Outer shell of a cabinet door that wraps round a robot's front corner. Axes: x out from the robot's middle, y rearward, z from the door's mid-height.

The body's outline has its side at x = 270 and its front at y = −370, joined by a 100 radius. The hinge axis is at (219, −336); the door swings outward by 110 degrees. Neighbours: a 3 mm front cover that ends at x = 197; shelves at z = ±202.6; a second door beyond y = 0; a lock housing that fills y = −102 to 102 below z = −168. Leave even gaps.

A metal tray closes the back at x = 202 and is bonded to the shell's inside at x = 267. Hinge plates, 20 wide, lie at the top and bottom (|z| from 195 to 201.4) and run from y = −346 to −276.

It is pushed by hand and wiped with disinfectant. We need 400 of this hand a year.

A deep shell with a rounded corner and five closed sides suits vacuum forming. All the gaps are measured on the outside, so it is drawn into a hollow tool, which sets that face. Its wall is a nominal 3 mm of ABS, coloured through, with 1.2 degrees of draft and 5 mm outer edges. Drawing stretches the sheet to about 1.6 times the area of the open back, so it starts as 5 mm sheet, which leaves 3.1 mm on average; 3 mm sheet would leave only 1.9. The corners come out thinner than that.

The shell is 402 high, which leaves 1.6 mm to each shelf. It ends 2.5 mm before y = 0, and its lower corner is cut back to pass the lock housing by 2.5 mm.

At the hinge it begins at x = 202, 5 mm from the front cover. That corner lies 33.4 mm from the axis and the cover's nearest edge 35.0, so it swings past inside the cover.

The hinge plates lie where the top and bottom walls are, so both walls are routed away there, from the open back to x = 230. The tray's bonded lips then carry the hand's push to the hinges.

The model, in build123d:

```python
"""Door skin."""

import functools
import math
from build123d import *

HALF_W, HALF_L, CORNER, TOP = 270, 370, 100, 1289
WALL = 3
LOCK_L = 204
LOCK_H = 74
LOCK_R = 12
TIER = 410
DOOR_X = 202
DOOR_H = 402
DOOR_GAP = 2.5
DOOR_EDGE = 5
DOOR_DRAFT = 1.2
PIVOT_X = 219
PIVOT_Y = 336
HINGE_W = 20
HINGE_ARM = 50
ROUTER_BIT = 6.35


def tan(degrees):
    return math.tan(math.radians(degrees))


def plan(inset=0.0):
    """The robot's outline from above."""
    with BuildSketch() as outline:
        RectangleRounded(2 * (HALF_W - inset), 2 * (HALF_L - inset), CORNER - inset)
    return outline.sketch


def block(x0, x1, y0, y1, z0, z1):
    return Solid.make_box(x1 - x0, y1 - y0, z1 - z0, Plane((x0, y0, z0)))


def pins(plane, spots, d, length=4 * TOP):
    """Round bodies through spots of a plane, to both sides of it: what a drill takes away."""
    return [Solid.make_cylinder(d / 2, length, Plane(plane.from_local_coords((*spot, -length / 2)), z_dir=plane.z_dir)) for spot in spots]


def rim_of(faces):
    edges = [e for f in faces for e in f.edges()]
    return [e for e in edges if sum(e.is_same(other) for other in edges) == 1]


NOTCH_Y, NOTCH_Z = -LOCK_L / 2 - DOOR_GAP, -TIER / 2 + LOCK_H / 2 + DOOR_GAP
PIVOT = (PIVOT_X, -PIVOT_Y)
HINGE_SCREW = (PIVOT_X, HINGE_ARM - PIVOT_Y)
HINGE_HOLE, HINGE_WALL_Z, HINGE_REACH = HINGE_W + 2, DOOR_H / 2 - 1.7, HINGE_W / 2 - 1.5
HINGE_NOTCH = [(-PIVOT_Y - HINGE_REACH, -PIVOT_Y, PIVOT_X), (-PIVOT_Y, HINGE_SCREW[1] + HINGE_REACH, PIVOT_X + HINGE_HOLE / 2)]


def door_outline(inset):
    """The door from the side (y, z), notched below for the lock housing."""
    top, edge, front = DOOR_H / 2 - inset, -DOOR_GAP - inset, -HALF_L - 20
    notch = (NOTCH_Y - inset, NOTCH_Z + inset)
    corners = [(notch[0], -top), notch, (edge, notch[1]), (edge, top)]
    with BuildSketch() as outline:
        Polygon((front, -top), *corners, (front, top), align=None)
        for corner in corners:
            fillet(outline.vertices().sort_by_distance((*corner, 0))[0], LOCK_R + DOOR_GAP + inset if corner == notch else 10 - inset)
    return outline.sketch


@functools.cache
def door_body(inset):
    x0 = DOOR_X - 12
    with BuildPart() as body:
        extrude(Plane.YZ.offset(x0) * door_outline(inset - (DOOR_X - x0) * tan(DOOR_DRAFT)), amount=HALF_W - x0 + 5, taper=DOOR_DRAFT)
        extrude(plan(inset), amount=TIER, both=True, mode=Mode.INTERSECT)
        shown = [f for f in body.faces() if abs(f.normal_at().Z) < 1e-6 and f.normal_at().X > 0.3]
        fillet([e for e in rim_of(shown) if e.center().X > x0 + 0.01], DOOR_EDGE - inset)
    return body.part


@functools.cache
def make_door_skin():
    with BuildPart() as skin:
        add(door_body(0))
        add(door_body(WALL), mode=Mode.SUBTRACT)
        add(block(DOOR_X, 2 * HALF_W, -2 * HALF_L, 0, -TIER, TIER), mode=Mode.INTERSECT)
        add(pins(Plane.XY, [PIVOT], HINGE_HOLE), mode=Mode.SUBTRACT)
        for y0, y1, x in HINGE_NOTCH:
            with BuildSketch(Plane.YZ), Locations(*[((y0 + y1) / 2, z) for z in (-HINGE_WALL_Z, HINGE_WALL_Z)]):
                SlotCenterToCenter(y1 - y0, ROUTER_BIT)
            extrude(amount=x, mode=Mode.SUBTRACT)
    return skin.part


result = make_door_skin()
```
